Inside a delivery robot's base this deck carries the column that holds body and trays, with up to 500 N down and 140 N m forward, and the switchgear round it; 600 a year. From the column's axis, four M6 pillars stand below at ±94 across, 59 ahead and 91 behind; the column's foot, 110 mm square, has M6 bolts at ±42 and a loom through its middle; a switchgear rail has M4 screws at ±45, 104 behind; a battery socket, 11.5 × 19 with M3 screws 25 apart, sits 73 left and 128 behind; and two stands have M4 screws 107 right, 38 and 74 behind, and 66 and 84 left, 34 behind. Cables pass down at ±97, 131 behind, and water may drip from a speaker above the front, about 90 ahead.

The column's moment decides the thickness. Each front pillar takes 140 / 0.15 / 2 + 500 × 91 / 150 / 2 = 618 N, 39 mm outside the foot's edge, which is 24 N m. If 100 mm of plate shares it, 4 mm steel sees 90 MPa of 235; 3 mm would see 160 and sag more than twice as far, which shows at the robot's head.

At 4 mm the plate also holds M3 and M4 threads, so rail, socket and stands screw straight in, with no nuts to hold underneath.

It is a flat laser-cut blank, 230 × 280 mm, tapped in a jig and powder-coated against damp. The front corners are bevelled by 52 mm. A 90 × 50 mm opening under the speaker lets drips fall through instead of pooling beside the switchgear. The cable holes are 23 mm, for grommets, and a 32 mm hole passes the loom.

The model, in FreeCAD:

```python
"""Top deck, with its underside at Z = 0. Front is -Y and left is +X; the column's axis stands at X = 0, Y = 4."""

import FreeCAD as App
import Part
from FreeCAD import Vector

MID_Y = 4  # the column's axis
CLEAR = {3: 3.4, 4: 4.5, 5: 5.5, 6: 6.6, 8: 8.5}
PILLAR_PITCH = (188, 150)
PILLAR_Y = 20
DECK = (230, 280)
DECK_Y = 15
DECK_CORNER = 14
DECK_BEVEL = 52
TOP_T = 4
FOOT_PITCH = (84, 84)
FOOT_WAY = 32
XT60_AT = (73, 132)
XT60_BODY = (11.5, 19, 9)
XT60_PITCH = 25
GROMMET_HOLE = 23
TOP_WAYS = [(97, 135), (-97, 135)]
DIN_Y = 108
DIN_PITCH = 90
DECK_DRAIN, DECK_DRAIN_Y = (90, 50), -85  # nothing electric stands under the speaker
STAND_SCREW = 22
COMPUTER_AT = (-85, 60, 410)
COMPUTER_PITCH = (64, 36)
PLUG_AT = (75, 60, 446)
PLUG_STAND_PITCH = 18


def grid(pitch, x=0, y=0):
    return [(x + i * pitch[0] / 2, y + j * pitch[1] / 2) for i, j in ((-1, -1), (1, -1), (1, 1), (-1, 1))]


PANEL_PLAY = 0.3


def holes(points, d):
    """Round holes through the deck."""
    return [Part.makeCylinder(d / 2, TOP_T + 2, Vector(x, y, -1)) for x, y in points]


def both_sides(points):
    return [(s * x, y) for s in (1, -1) for x, y in points]


def round_corners(solid, radius):
    """Fillet the upright edges of a prism."""
    return solid.makeFillet(radius, [e for e in solid.Edges if e.BoundBox.ZLength > 1])


def rounded_opening(x, y, width, length, radius):
    """Rectangular opening through the deck, centred on x, y."""
    box = Part.makeBox(width, length, TOP_T + 2, Vector(x - width / 2, y - length / 2, -1))
    return round_corners(box, radius)


PILLARS = grid(PILLAR_PITCH, 0, PILLAR_Y)
FOOT_SCREWS = grid(FOOT_PITCH, 0, MID_Y)
DIN_SCREWS = both_sides([(DIN_PITCH / 2, DIN_Y)])
# the computer's seat faces +X and the plug's +Y; the screws stand behind them
STAND_SCREWS = [(COMPUTER_AT[0] - STAND_SCREW, COMPUTER_AT[1] + s * COMPUTER_PITCH[1] / 2) for s in (1, -1)]
STAND_SCREWS += [(PLUG_AT[0] + s * PLUG_STAND_PITCH / 2, PLUG_AT[1] - STAND_SCREW) for s in (1, -1)]
XT60_SCREWS = [(XT60_AT[0], XT60_AT[1] + s * XT60_PITCH / 2) for s in (1, -1)]

half, front, rear = DECK[0] / 2, DECK_Y - DECK[1] / 2, DECK_Y + DECK[1] / 2
edge = [(half - DECK_BEVEL, front), (half, front + DECK_BEVEL), (half, rear)]
outline = [Vector(x, y, 0) for x, y in edge + [(-x, y) for x, y in edge[::-1]]]
deck = Part.Face(Part.makePolygon(outline + outline[:1])).extrude(Vector(0, 0, TOP_T))
deck = round_corners(deck, DECK_CORNER)

cuts = [
    rounded_opening(0, DECK_DRAIN_Y, *DECK_DRAIN, DECK_CORNER),
    rounded_opening(*XT60_AT, XT60_BODY[0] + PANEL_PLAY, XT60_BODY[1] + PANEL_PLAY, 2),
]
cuts += holes(XT60_SCREWS, 3)
cuts += holes(PILLARS + FOOT_SCREWS, CLEAR[6])
cuts += holes(TOP_WAYS, GROMMET_HOLE)
cuts += holes([(0, MID_Y)], FOOT_WAY)
cuts += holes(DIN_SCREWS + STAND_SCREWS, 4)

result = deck.cut(cuts)
Part.show(result)
```
